A robot's 14 kg battery, 240 mm wide with a flat, stiff top 180 mm above the floor, lies in a channel between two steel wings whose tops are at 134 mm. It slides out lengthways for service. We need something that stops it jumping up when the robot hits a strip or is tipped, taken as 140 N upward, without slowing the swap. The wings are 4 mm thick and can be tapped; other units stand on them from 161 mm either side of the middle, and the heads of M6 screws from 155 mm. The place is indoors, with some damp from mopping. 150 a year.

Since the battery slides out lengthways, the hold-down can be a fixed hoop across it that never has to be undone. I cut it from 2 mm mild steel, bend it into a top hat 40 mm wide and zinc plate it.

Its underside is 47.5 mm above the wings, which leaves 1.5 mm over the battery: enough to slide, too little to build up speed. Inside it is 256 mm wide, 8 mm clear on each side.

A stiff battery lifts the hoop at its own two edges, 26 mm inside the screws. Even if the weakest section, through a screw hole, took all of that moment, it would see 70 × 26 / 23.7 = 77 MPa, which leaves a wide margin.

Each foot has one M4 clearance hole, 146 mm from the middle, and ends at 154 mm, about 1 mm short of the M6 screw heads and 7 mm short of the neighbouring units.

The part in OpenSCAD (millimetres):

```openscad
// Battery strap. A fixed hoop, under which the pack slides. Drawn with z = 0 on the wings' top, 134 above the floor.

$fn = 96;
eps = 0.01;

CHASSIS_T = 4;  // undersides, and the channel's inside
FLOOR_Z = 34;
WING_Z = 130;
CHANNEL_HALF = 124;
BATTERY_SIZE = [240, 210, 140];
TRAY_T = 2;
STRAP_SCREW_X = 146;
BATTERY_PLAY = 1.5;
CLEAR_4 = 4.5;
STRAP_WIDTH = 40;
SIDES = [-1, 1];
FLOOR_TOP = FLOOR_Z + CHASSIS_T;
WING_TOP = WING_Z + CHASSIS_T;
BATTERY_Z = FLOOR_TOP + TRAY_T;
STRAP_Z = BATTERY_Z + BATTERY_SIZE[2] + BATTERY_PLAY;  // underside


module rod(d, low, high, places = [[0, 0]]) {
    for (p = places)
        translate([p[0], p[1], low])
            cylinder(d = d, h = high - low);
}

// Points of a quarter arc or any other, from angle a to angle b.
function arc(centre, r, a, b, steps = 24) =
    [for (i = [0:steps]) let (w = a + (b - a) * i / steps) centre + r * [cos(w), sin(w)]];

function reverse(points) = [for (i = [len(points) - 1:-1:0]) points[i]];

// Continues a line from the right side to its mirror image on the left.
function both_sides(points) = concat(points, [for (p = reverse(points)) [-p[0], p[1]]]);

// The section of a top hat: half its inside width, half its width over the feet, its inside height.
// The inner radius at each bend is t.
module hat(half, foot, height, t) {
    low = [half + 2 * t, 2 * t];
    high = [half - t, height - t];
    over = concat([[foot, t]], arc(low, t, 270, 180), arc(high, 2 * t, 0, 90));
    under = concat([[foot, 0]], arc(low, 2 * t, 270, 180), arc(high, t, 0, 90));
    polygon(concat(both_sides(over), reverse(both_sides(under))));
}


difference() {
    rotate([90, 0, 0])
        linear_extrude(height = STRAP_WIDTH, center = true)
            hat(CHANNEL_HALF + 4, STRAP_SCREW_X + 8, STRAP_Z - WING_TOP, TRAY_T);
    rod(CLEAR_4, -eps, TRAY_T + eps, [for (s = SIDES) [s * STRAP_SCREW_X, 0]]);
}
```
